Inside a pipette's handle, a lithium-polymer cell of 20x25x8 mm needs a holder that walls it off from circuit board and spindle and does not burn on if the cell fails. Taking the spindle's axis as x = y = 0, y backward and z from the handle's lower end, the 3 mm spindle rises to z 63.5, the board's back is at y -10.3, the 13 mm motor starts at y 3.4 with a cup from y 2.1 above z 71, the side walls are 23.8 mm apart at z 89, and another board lies at z 94. The front shell has slots 1.7 mm high at z 69 and 85, reaching x ±12.35 and y -1.6, which the rear shell closes at y 1.2; the cell's three leads run to a plug at x 4.8, z 59 and must stay off the moving spindle, and 20,000 holders are needed a year.

A failing cell and a moving spindle are the two dangers here, so one moulding deals with both. Flame-retardant PA6 does not burn on by itself, and it moulds well in thin walls.

The tray opens to the rear. Its pocket of 20.3 x 25.4 mm takes the cell with 0.15 to 0.2 mm a side. The cell is glued to the floor, or it could slide 1.4 mm back onto the motor's cup. A 0.9 mm floor faces the board, and the walls taper from 1 to about 0.8 mm, because both faces are drafted. The lower wall starts at z 64, 0.5 mm above the spindle's highest point.

From there a channel runs down to z 52.5. It is 4.2 mm wide inside, so the spindle has 0.6 mm on each side and in front, and the leads cannot touch it from there. They leave through a notch in the lower wall, 3.6 mm wide and centred at x 6, beside the channel and above their plug.

Four ears, 1.6 mm thick, slide into the front shell's slots. The rear shell shuts them in, so no screws are needed.

The model, in build123d:

```python
"""Cell tray. Walls the cell off from board and spindle, and lifts out with it. The channel under it keeps the leads off the spindle."""

from build123d import *

CUT = Mode.SUBTRACT
LOW = (Align.CENTER, Align.CENTER, Align.MIN)
DRAFT = 0.6
LIP = 1.2
CELL, CELL_Z, BAY_Y, BAY_WALL, BAY_FLOOR = (20, 8, 25), 77.7, -8.2, 1, 0.9
BAY_EARS, BAY_EAR_X, BAY_EAR_Y, BAY_EAR_T, GUARD_R, GUARD_Z = (69, 85), 12.3, -1.6, 1.6, 2.1, 52.5
CELL_PLUG = (4.8, 59)


def block(xs, ys, zs):
    (x0, x1), (y0, y1), (z0, z1) = sorted(xs), sorted(ys), sorted(zs)
    return Solid.make_box(x1 - x0, y1 - y0, z1 - z0, Plane((x0, y0, z0)))


def across(y):
    """The upright plane at y; it faces the front."""
    return Plane.XZ.offset(-y)


wide, long = CELL[0] + 0.3, CELL[2] + 0.4
low = CELL_Z - long / 2 - BAY_WALL
with BuildPart() as part:
    with BuildSketch(across(BAY_Y)):
        with Locations((0, CELL_Z)):
            RectangleRounded(wide + 2 * BAY_WALL, long + 2 * BAY_WALL, BAY_WALL + 0.3)
    extrude(amount=BAY_Y - LIP, taper=DRAFT)
    add([block((-BAY_EAR_X, BAY_EAR_X), (BAY_EAR_Y, LIP), (z - BAY_EAR_T / 2, z + BAY_EAR_T / 2)) for z in BAY_EARS])
    with BuildSketch(across(-GUARD_R - 1)):
        with Locations((0, GUARD_Z)):
            Rectangle(2 * (GUARD_R + BAY_WALL), low + BAY_WALL - GUARD_Z, align=LOW[1:])
    extrude(amount=-2 * (GUARD_R + 1), taper=DRAFT)
    with BuildSketch(across(-GUARD_R)):
        with Locations((0, GUARD_Z - 1)):
            Rectangle(2 * GUARD_R, low + 1 - GUARD_Z, align=LOW[1:])
    extrude(amount=-8, taper=-DRAFT, mode=CUT)
    with BuildSketch(across(BAY_Y + BAY_FLOOR)):
        with Locations((0, CELL_Z)):
            RectangleRounded(wide, long, 0.3)
    extrude(amount=-12, taper=-DRAFT, mode=CUT)
    with BuildSketch(across(BAY_Y + 3)):  # way out for the cell's leads
        with Locations((CELL_PLUG[0] + 1.2, low)):
            Rectangle(3.6, 4)
    extrude(amount=-8, taper=-DRAFT, mode=CUT)

result = part.part
```
